A delivery robot's drive wheel hangs on a swinging arm, and this part is the arm's hinge. It passes through two 12 mm eyes in a steel fork with cheeks 4 mm thick and 38.6 mm over their outer faces, and through two plastic bushes of 12 mm bore that reach 11 mm into each end of the arm's 28 mm boss, midway between the cheeks. The arm swings about 10 degrees, loading the hinge with 250 N across its axis and a twisting moment of 24 N m; it goes in from the inboard side, has 8 mm of free space beyond the outboard cheek, must come out for service, and works near wet-mopped floors, 6,000 a year. Inboard of the robot's left-hand fork, 38.7 mm from its cheek, stands the leg of a sensor bridge, which is screwed on after the pin is in.

The pin must fill both eyes, let the bushes turn and stay put, yet come out by hand. It is turned from 303 stainless bar, which needs no plating that could wear off in the bushes.

The shank is 11.95 mm, a running fit in the 12 mm eyes. The moment acts across cheeks whose middles are 34.6 mm apart: 24/0.0346 = 694 N, plus half of the 250 N, gives 820 N at one cheek. The nearest bush's middle is 8.8 mm away, so the pin bends with 7.2 N m, or 43 MPa.

A 16 mm head, 3 mm thick, stops it at the inboard cheek. Outboard, a groove 9 mm in diameter and 1.15 mm wide takes a standard 1.1 mm retaining clip. It starts 0.6 mm beyond the cheek, so the clip never pinches the fork. The shank ends 4.5 mm past the cheek, within the 8 mm, and a 0.8 mm chamfer leads it through the bushes.

To leave the fork, the pin must move 38.6 + 4.5 = 43.1 mm inboard. On the left the sensor bridge leaves its head only 38.7 - 3 = 35.7 mm, so there the bridge must be unscrewed and moved aside before the pin comes out.

CAD program (FreeCAD, mm):

```python
"""Pivot pin."""

import FreeCAD as App
import Part
from FreeCAD import Vector

PIVOT_D = 12
BOSS_W = 28
FORK_T = 4
FORK_W = BOSS_W + 2.6 + 2 * FORK_T  # two bush flanges and 0.6 of play
PIN_D, PIN_HEAD, PIN_OVER, PIN_PLAY = PIVOT_D - 0.05, 16, 4.5, 0.6


def rounds(d, z0, z1):
    return Part.makeCylinder(d / 2, z1 - z0, Vector(0, 0, z0))


part = rounds(PIN_HEAD, -3, 0)
part = part.fuse(rounds(PIN_D, 0, FORK_W + PIN_OVER)).removeSplitter()
top = [e for e in part.Edges if e.CenterOfMass.z > FORK_W + PIN_OVER - 0.01]
part = part.makeChamfer(0.8, top)

# groove for a DIN 6799 clip
groove = rounds(PIVOT_D, FORK_W + PIN_PLAY, FORK_W + PIN_PLAY + 1.15)
groove = groove.cut(rounds(9, FORK_W, FORK_W + 2))

result = part.cut(groove)
Part.show(result)
```
